Design the shaft of a 400 W servo motor with a brake. Stations are counted rearward from the mounting face.

- Output: 14 h6, ending at -30 and at least 29 long, keyway for a 5 x 5 key open at the end, M5 thread.
- Front bearing: bore 15, from 4.1 to 13.1.
- Rotor core with end rings: bore 17, from 16 to 58.2, pressed on from behind.
- Brake hub: bore 15, from 68.35, 8 long, pressed on, with a 3 x 3 x 6 key.
- Brake magnet: hole 15.5, from 80.5 to 102.5, must not touch.
- Rear bearing: bore 12, from 102.5 to 110.5, held by a 1 mm circlip.
- Encoder hub: bore 8, seated on the end face at 117.5, with an M3 screw.

Loads are 245 N across at station -15, 98 N rearward and 3.82 N m, at up to 6,000 rpm. Bearings and core must stay tight. 100,000 a year.

Everything behind the front bearing goes on from the rear, so the diameters fall that way: a 19 mm collar, then 17.04, 15.025, 14.4, 12.005 and 7.98. The collar, from 13.1 to 16, stops the front bearing on one side and the rotor on the other. The 14.4 neck clears the brake magnet by 0.55 all round, and its end is the rear bearing's shoulder.

C45 bar is turned, milled for the keyways, then ground between centres, which sit in the mouths of the M5 and M3 threads. The seats of both bearings and the brake hub have a run-out 1 mm wide and 0.2 deep for the wheel.

The rear bearing carries 245 × 23.6 / 97.9 = 59 N. At the 14.6 mm run-out by the collar this bends the shaft with 59 × 94.4 = 5,570 N mm, or 18 MPa. The output keyway is 3 deep and 25 long; peak torque presses its flank with about 13 MPa.

The part in build123d (millimetres):

```python
"""Shaft."""

import math
from build123d import *

LEAD_IN = 0.4
PITCH = {2: 0.4, 2.5: 0.45, 3: 0.5, 5: 0.8}
FRONT_BEARING = (15, 32, 9, 20.4, 20.9)  # 6002, floats under the wave washer
REAR_BEARING = (12, 28, 8, 17.1, 17.7)  # 6001, locates the shaft; the brake body clamps its outer ring
JOURNAL_OVER = 0.005
WASHER_AT = 2.5
WAVE_H = 1.6
FRONT_BEARING_AT = WASHER_AT + WAVE_H
REAR_BEARING_AT = 102.5
CLIP_AT = REAR_BEARING_AT + REAR_BEARING[2]
SHAFT_GROOVE_D = 11.5
SHAFT_GROOVE_W = 1.1
STACK_AT = 18
CORE_SEAT = 17
CORE_FIT = 0.04
BALANCE_T = 2  # end rings, drilled to balance the rotor
ROTOR_AT = STACK_AT - BALANCE_T
SHAFT_D, SHAFT_OUT, STEP_AT = 14, 30, -0.5
KEYWAY_W = 5
KEYWAY_DEPTH = 3
KEYWAY_L = 25
END_TAP, END_TAP_L = 5, 10
COLLAR_D, COLLAR_AT = 19, FRONT_BEARING_AT + FRONT_BEARING[2]
HUB_SEAT, HUB_FIT, HUB_L, NECK_D, NECK_AT = 15, 0.025, 8, 14.4, 77.5
HUB_KEY = (3, 6)
KEYSEAT_DEPTH = 1.8
SHOULDER_BREAK = 0.2  # on the hub's bore; the shoulder that stops it has 0.1 more
TAIL_D, TAIL_AT, TAIL_END, TAIL_PLAY, TAIL_TAP_L = 8, 113, 117.5, 0.02, 7.5
RELIEF_W, RELIEF_DEPTH = 1, 0.2  # run-out for the grinding wheel
BRAKE_L = 22
AIR_GAP = 0.15
ARMATURE_T = 3.6
HUB_CLEAR = 0.4
BRAKE_AT = REAR_BEARING_AT - BRAKE_L
ARMATURE_AT = BRAKE_AT - AIR_GAP - ARMATURE_T
HUB_AT = ARMATURE_AT - HUB_CLEAR - HUB_L
LOW = (Align.CENTER, Align.CENTER, Align.MIN)


def tan(angle):
    return math.tan(math.radians(angle))


def turned(outline):
    """The solid of revolution about z of an outline of (diameter, z)."""
    with BuildPart() as solid:
        with BuildSketch(Plane.XZ):
            Polygon(*[(d / 2, z) for d, z in outline], align=None)
        revolve(axis=Axis.Z)
    return solid.part


def drill_depth(size, thread):
    """Full depth of the tap drill under a blind thread."""
    return thread + 3 * PITCH[size]


def tapped(size, thread, deep=None):
    """A blind tapped hole from z = 0 toward +z, with its drill's point."""
    core, deep = size - PITCH[size], deep or drill_depth(size, thread)
    return turned([(0, 0), (size, 0), (size, thread), (core, thread), (core, deep), (0, deep + core / 2 / tan(70))])


FRONT_JOURNAL, REAR_JOURNAL = FRONT_BEARING[0] + JOURNAL_OVER, REAR_BEARING[0] + JOURNAL_OVER
SHAFT_STEPS = [(SHAFT_D, -SHAFT_OUT, STEP_AT, LEAD_IN), (FRONT_JOURNAL, STEP_AT, COLLAR_AT, (FRONT_JOURNAL - SHAFT_D) / 2),
               (COLLAR_D, COLLAR_AT, ROTOR_AT, 0), (CORE_SEAT + CORE_FIT, ROTOR_AT, HUB_AT, SHOULDER_BREAK + 0.1),
               (HUB_SEAT + HUB_FIT, HUB_AT, NECK_AT, (HUB_SEAT + HUB_FIT - NECK_D) / 2), (NECK_D, NECK_AT, REAR_BEARING_AT, 0),
               (REAR_JOURNAL, REAR_BEARING_AT, TAIL_AT, LEAD_IN), (TAIL_D - TAIL_PLAY, TAIL_AT, TAIL_END, LEAD_IN)]
SHAFT_GROOVES = [(FRONT_BEARING[0] - 2 * RELIEF_DEPTH, COLLAR_AT - RELIEF_W, RELIEF_W), (HUB_SEAT - 2 * RELIEF_DEPTH, HUB_AT, RELIEF_W),
                 (REAR_BEARING[0] - 2 * RELIEF_DEPTH, REAR_BEARING_AT, RELIEF_W), (SHAFT_GROOVE_D, CLIP_AT, SHAFT_GROOVE_W)]
CENTRE_D = {END_TAP: 5.6, 3: 3.6}  # 60 degree centres in the mouths of the end threads
KEYSEAT = Plane((0, HUB_SEAT / 2 - KEYSEAT_DEPTH, HUB_AT + (RELIEF_W + HUB_L) / 2), x_dir=(0, 0, 1), z_dir=(0, 1, 0))  # its floor


def shaft_outline():
    outline = []
    for d, start, end, c in SHAFT_STEPS:
        outline += [(d - 2 * c, start), (d, start + c), (d, end)] if end <= COLLAR_AT else [(d, start), (d, end - c), (d - 2 * c, end)]
    return list(dict.fromkeys((round(d, 3), round(z, 3)) for d, z in outline))


with BuildPart() as shaft:
    add(turned([(0, -SHAFT_OUT), *shaft_outline(), (0, TAIL_END)]))
    for floor, start, width in SHAFT_GROOVES:
        add(turned([(floor, start), (COLLAR_D, start), (COLLAR_D, start + width), (floor, start + width)]), mode=Mode.SUBTRACT)
    for size, thread, place in ((END_TAP, END_TAP_L, Location((0, 0, -SHAFT_OUT))), (3, TAIL_TAP_L, Location((0, 0, TAIL_END), (180, 0, 0)))):
        with Locations(place):
            add(tapped(size, thread), mode=Mode.SUBTRACT)
            Cone(CENTRE_D[size] / 2, 0, CENTRE_D[size] / 2 / tan(30), align=LOW, mode=Mode.SUBTRACT)
    with BuildSketch(Plane((0, SHAFT_D / 2, -SHAFT_OUT), x_dir=(0, 0, 1), z_dir=(0, 1, 0))):
        SlotOverall(2 * KEYWAY_L, KEYWAY_W)
    extrude(amount=-KEYWAY_DEPTH, mode=Mode.SUBTRACT)
    with BuildSketch(KEYSEAT):  # for the brake hub's key
        SlotOverall(HUB_KEY[1], HUB_KEY[0])
    extrude(amount=HUB_KEY[0], mode=Mode.SUBTRACT)

result = shaft.part
```
